- Purpose: clamp a focusing cartridge endwise in a microscope's cast arm.
- Datum: the flat boss on the arm's left side, nearly 22 mm across.
- The cartridge stands 9.8 mm out of the boss, with a 14 × 0.75 mm male thread. A flange on the arm's far side takes the pull.
- A 10 mm washer, 1 mm thick, lies on the cartridge's end.
- A knob with an 18 mm hub turns with its face 10.8 mm from the datum. Nothing fixed may touch it.
- Thread end and washer should be hidden from view and dust.
- It is tightened once, from the side, with the cartridge already held against turning.
- Handled daily, dry rooms, black stand.
- Quantity: 1,500 a year.

This is a nut and a cover in one. It is 10.6 mm long, so it hides the cartridge's end and most of the washer, and stops 0.2 mm short of the turning hub.

The half next to the arm is 20.5 mm across and bears on the boss. The outer half drops to 18 mm, to run flush with the hub. The 14 mm thread goes right through, which also leaves room for the 10 mm washer.

Flats for a spanner would spoil the round outline, so a 2.5 mm hole in the larger rim takes a pin spanner. It is 1.8 mm deep and leaves about 1.4 mm of wall over the thread.

Free-cutting brass turns and taps cleanly from bar; black enamel matches the stand.

The model, in FreeCAD:

```python
"""Cartridge collar."""

import FreeCAD as App
import Part
from FreeCAD import Vector

CARTRIDGE_THREAD = (14, 0.75)
BOSS_X = 16
HUB_X = 26.8
LEFT_HUB_D = 18
LOCK_D = 20.5
LOCK_L = 5.3
KNOB_GAP = 0.2
SPANNER_HOLE = (2.5, 1.8)

length = HUB_X - KNOB_GAP - BOSS_X
lock = Part.makeCylinder(LOCK_D / 2, LOCK_L)
top_edges = [e for e in lock.Edges if e.BoundBox.ZMin > LOCK_L / 2]
lock = lock.makeFillet(0.6, top_edges)
hub = Part.makeCylinder(LEFT_HUB_D / 2, length - LOCK_L, Vector(0, 0, LOCK_L))
bore = Part.makeCylinder(CARTRIDGE_THREAD[0] / 2, length + 2, Vector(0, 0, -1))
collar = lock.fuse(hub).cut(bore)

# Runs 1 mm past the rim so that it opens cleanly
spanner_hole = Part.makeCylinder(
    SPANNER_HOLE[0] / 2,
    SPANNER_HOLE[1] + 1,
    Vector(LOCK_D / 2 - SPANNER_HOLE[1], 0, LOCK_L / 2),
    Vector(1, 0, 0),
)

result = collar.cut(spanner_hole).removeSplitter()
Part.show(result)
```
